A levelling lever on a robot arm turns about a fixed shaft on a matched pair of tapered bearings. This part closes its hub and keeps the outer rings in place. The hub has a 100 H7 bore, a face 157 mm across and four M6 threads on a 140 circle. Below that face, the outer ring begins at 20.5 mm; the bearing's cage needs 97 mm of free diameter between there and 15 mm. A locknut 80 mm across lies from 15 up to 4 mm, and the shaft ends at 2 mm. Nut and shaft don't turn with the hub. The bearings push toward each other, so only stray side load reaches the part. Coal dust is everywhere; flange sealant, put on at assembly, closes the joint between cap and hub. Build 500 a year.

The outer ring lies deep, so the cap becomes a cup with a long spigot: 99.95 mm across and 20.5 mm long, just down to the ring. No shim is needed, because the matched bearings bring their own preload.

The bore follows what it has to clear. Over its first 5.5 mm it is 97 mm for the cage, which leaves a wall of only 1.5 mm. With stray side load alone, that is enough. Above, it narrows to 88 mm, 4 mm clear of the nut, and the spigot gains a stiff wall. The 8 mm floor starts level with the hub's face and clears the shaft's end by 2 mm.

Turning gives all these steps in one piece of 6061-T6, which is then drilled, and painted on its outer side only. Spigot and joint face stay bare: a coat of 0.05 mm would add 0.1 mm to the spigot's diameter, and in the smallest bore it has only 0.05 mm of play. The flange is 156 mm across, to cover the screw circle within the hub's face.

The part in CadQuery (millimetres):

```python
"""Bellcrank cap."""

import cadquery as cq

METRIC = {6: (1, 6.6, 10, 5)}

ELBOW_BEARING = (65, 100, 23, 17.5)
CUP_DEPTH = 15
CUP_SETBACK = ELBOW_BEARING[2] - ELBOW_BEARING[3]
CUP_SHOULDER = 97

SPIGOT_PLAY = -0.05
CAP_THICK = 8
CAP_DIAMETER = 156
BORE = 88
EDGE = 0.3

spigot_length = CUP_DEPTH + CUP_SETBACK
_, hole, head, _ = METRIC[6]

shoulder = (
    cq.Workplane("XY", origin=(0, 0, -spigot_length))
    .circle(CUP_SHOULDER / 2)
    .extrude(CUP_SETBACK)
)
spigot = (
    cq.Workplane("XY")
    .circle((ELBOW_BEARING[1] + SPIGOT_PLAY) / 2)
    .circle(BORE / 2)
    .extrude(-spigot_length)
    .cut(shoulder)
)
spigot = spigot.faces("<Z").edges().chamfer(EDGE)
spigot = (
    spigot.edges("%CIRCLE")
    .edges(cq.selectors.RadiusNthSelector(0))
    .edges("<Z")
    .chamfer(EDGE)
)

flange = (
    cq.Workplane("XY")
    .circle(CAP_DIAMETER / 2)
    .extrude(CAP_THICK)
    .edges("%CIRCLE")
    .chamfer(EDGE)
)

# screws
result = (
    flange.union(spigot)
    .faces(">Z")
    .workplane(origin=(0, 0, CAP_THICK))
    .polarArray(140 / 2, 45, 360, 4)
    .cboreHole(hole, head + 1, 4)
)
```
